- One of a quadcopter's two anticlockwise propellers (seen from above). Lift 0.8 N at 7,700 rpm, with 7.5 mN m available.
- Heights from the ground, on the rotor axis.
- Shaft head: square, 2.7 mm across flats, from 44.8 to 54.5, tapped M1.6 at its end. An M1.6 x 5 screw with a 3.2 mm head clamps the propeller down on it.
- Snap cap over the screw: 5.2 mm skirt standing at 55.7, with a 0.13 mm bead at 56.3.
- Neighbouring rotor axes are 169.5 mm away; the discs should stay 25 mm apart.
- The body's roof reaches 45.9, and the blades pass over it when the arms fold. The propeller must then lie along the body, beside the other propeller on its side, which is at the same height and has its axis 13.6 mm away across the craft and 27.8 mm along it.
- It hits grass, walls and fingers, and owners replace it themselves.
- 100,000 a year, sold as a spare too.

Knocks decide the material: polypropylene bends where a stiffer plastic would snap. Two blades let the propeller lie along the folded body. There they clear the other propeller on that side by less than 0.5 mm, so they can't be wider.

The diameter is 135 mm, which leaves 34.5 mm between discs. A large, slow disc needs less power for the same lift. Seen from above, the blade is widest, 17.3 mm, at 23 mm radius and narrows outward. The blade angle falls from 17° near the hub to 10° near the tip, where the air comes faster. Thickness goes from 1.3 to 0.9 mm, and the edges are 0.6 mm thick.

The blades sit about 6 mm above the roof. A 6.8 mm stem reaches down from the hub to 45.6, so the square socket covers almost the whole head. It is 2.74 across flats at the shaft's end and widens to 2.9 at its mouth, to leave the mould, so the top of the head does the driving, with about 1.4 N on each corner. A cone at its mouth helps the owner find it. The screw clamps a 1.2 mm web against the shaft's end. The cap's groove is only 0.13 mm deep, so it strips off the mould's core without slides.

The part in CadQuery (millimetres):

```python
"""Propeller B. Turns anticlockwise."""

from math import cos, pi, radians, sin, tan
import cadquery as cq

SHAFT_TOP = 54.5
KEYS = {"A": (6, 3), "B": (4, 2.7)}  # sides and width of the shafts' heads: neither propeller goes on the other's shaft
PROP_THREAD = 1.6
PROP_R, TIP_ROUNDS = 67.5, (4, 2)
BLADE = [  # radius; leading edge across and high; trailing edge across and high; thickness
    (2, 3.5, 55.9, -3.5, 52.6, 1.5),
    (9, 6.2, 56.3, -5.9, 52.5, 1.3),
    (16, 8.2, 56.5, -7.7, 52.1, 1.2),
    (23, 9.0, 56.5, -8.3, 52.1, 1.1),
    (30, 8.8, 56.4, -7.7, 52.4, 1.1),
    (38, 8.5, 56.3, -6.7, 52.8, 1.0),
    (46, 8.1, 56.1, -5.7, 53.1, 1.0),
    (54, 7.8, 55.7, -4.7, 53.3, 0.9),
    (62, 7.5, 55.3, -3.7, 53.4, 0.9),
    (70, 7.2, 54.9, -2.7, 53.4, 0.9),
]
CAMBER, BLADE_EDGE = 0.06, 0.6
HUB_R, HUB_LOW, HUB_HIGH, HUB_TOP, STEM_R, STEM_LOW = 4.6, 51.4, 57, 57.9, 3.4, 45.6
PROP_SEAT = 55.7
CAP_BORE = 5.2
CAP_R = 3.45
BEAD = 0.13
BEAD_Z = 56.3


def turned(profile):
    """A solid of revolution about z from (radius, height) corners."""
    return cq.Workplane("YZ").polyline(profile).close().revolve(360, (0, 0), (0, 1))


def camber_point(row, u):
    r, lead_y, lead_z, trail_y, trail_z, _ = row
    chord = lead_y - trail_y
    return cq.Vector(r, lead_y - u * chord, lead_z + u * (trail_z - lead_z) + 4 * CAMBER * chord * u * (1 - u))


def blade_section(row):
    top, bottom = [], []
    for u in (0, 0.12, 0.35, 0.65, 1):
        half = cq.Vector(0, 0, (BLADE_EDGE + (row[5] - BLADE_EDGE) * sin(pi * u**0.7)) / 2)
        top.append(camber_point(row, u) + half)
        bottom.append(camber_point(row, u) - half)
    return cq.Wire.assembleEdges([
        cq.Edge.makeSpline(top),
        cq.Edge.makeLine(top[-1], bottom[-1]),
        cq.Edge.makeSpline(bottom[::-1]),
        cq.Edge.makeLine(bottom[0], top[0]),
    ])


def cap_bead():
    r = CAP_BORE / 2
    return [(r, BEAD_Z - 0.4), (r + BEAD, BEAD_Z), (r, BEAD_Z + 0.4)]


def key_corners(sides, flat_r):
    """Corners of a regular polygon with its flats at flat_r from the centre."""
    r = flat_r / cos(pi / sides)
    angles = [radians(180 / sides + 90 + 360 * i / sides) for i in range(sides)]
    return [(r * cos(a), r * sin(a)) for a in angles]


def propeller(sides, width):
    """Drawn to turn anticlockwise, seen from above, with a socket for that shaft's head."""
    lead, trail = BLADE[-2][1], BLADE[-2][3]
    tip = [
        (PROP_R - TIP_ROUNDS[0] - 1, lead + 0.6),
        (PROP_R - 0.9, lead - 2.2),
        (PROP_R, 1.5),
        (PROP_R - 0.5, trail + 1.6),
        (PROP_R - TIP_ROUNDS[1] - 1, trail - 0.4),
    ]
    outside_tip = (  # the square tip with its two round corners
        cq.Workplane("XY", origin=(0, 0, HUB_LOW - 2))
        .spline(tip)
        .lineTo(tip[-1][0], -12)
        .lineTo(PROP_R + 5, -12)
        .lineTo(PROP_R + 5, 12)
        .lineTo(tip[0][0], 12)
        .close()
        .extrude(10)
    )
    blade = cq.Workplane(obj=cq.Solid.makeLoft([blade_section(row) for row in BLADE])).cut(outside_tip)
    hub = turned([
        (0, STEM_LOW),
        (STEM_R - 0.1, STEM_LOW),
        (STEM_R, HUB_LOW - 1),
        (HUB_R - 0.1, HUB_LOW),
        (HUB_R, HUB_HIGH),
        (CAP_R + 0.5, HUB_TOP),
        (0, HUB_TOP),
    ])
    depth = SHAFT_TOP - STEM_LOW
    socket = (  # socket for the shaft's head
        cq.Workplane("XY", origin=(0, 0, SHAFT_TOP))
        .polyline(key_corners(sides, width / 2 + 0.02))
        .close()
        .workplane(offset=-depth)
        .polyline(key_corners(sides, width / 2 + 0.02 + depth * tan(radians(0.5))))
        .close()
        .loft()
    )
    lead_in = turned([(0, STEM_LOW), (2.1, STEM_LOW), (width / 2 - 0.1, STEM_LOW + 0.8), (0, STEM_LOW + 0.8)])
    screw_hole = cq.Workplane("XY", origin=(0, 0, SHAFT_TOP)).circle(PROP_THREAD / 2 + 0.1).extrude(PROP_SEAT - SHAFT_TOP)
    cap_bore = turned([(0, PROP_SEAT), (CAP_BORE / 2, PROP_SEAT), *cap_bead(), (CAP_BORE / 2, HUB_TOP), (0, HUB_TOP)])
    return (
        hub.union(blade)
        .union(blade.rotate((0, 0, 0), (0, 0, 1), 180))
        .cut(socket)
        .cut(lead_in)
        .cut(screw_hole)
        .cut(cap_bore)
    )


result = propeller(*KEYS["B"])
```
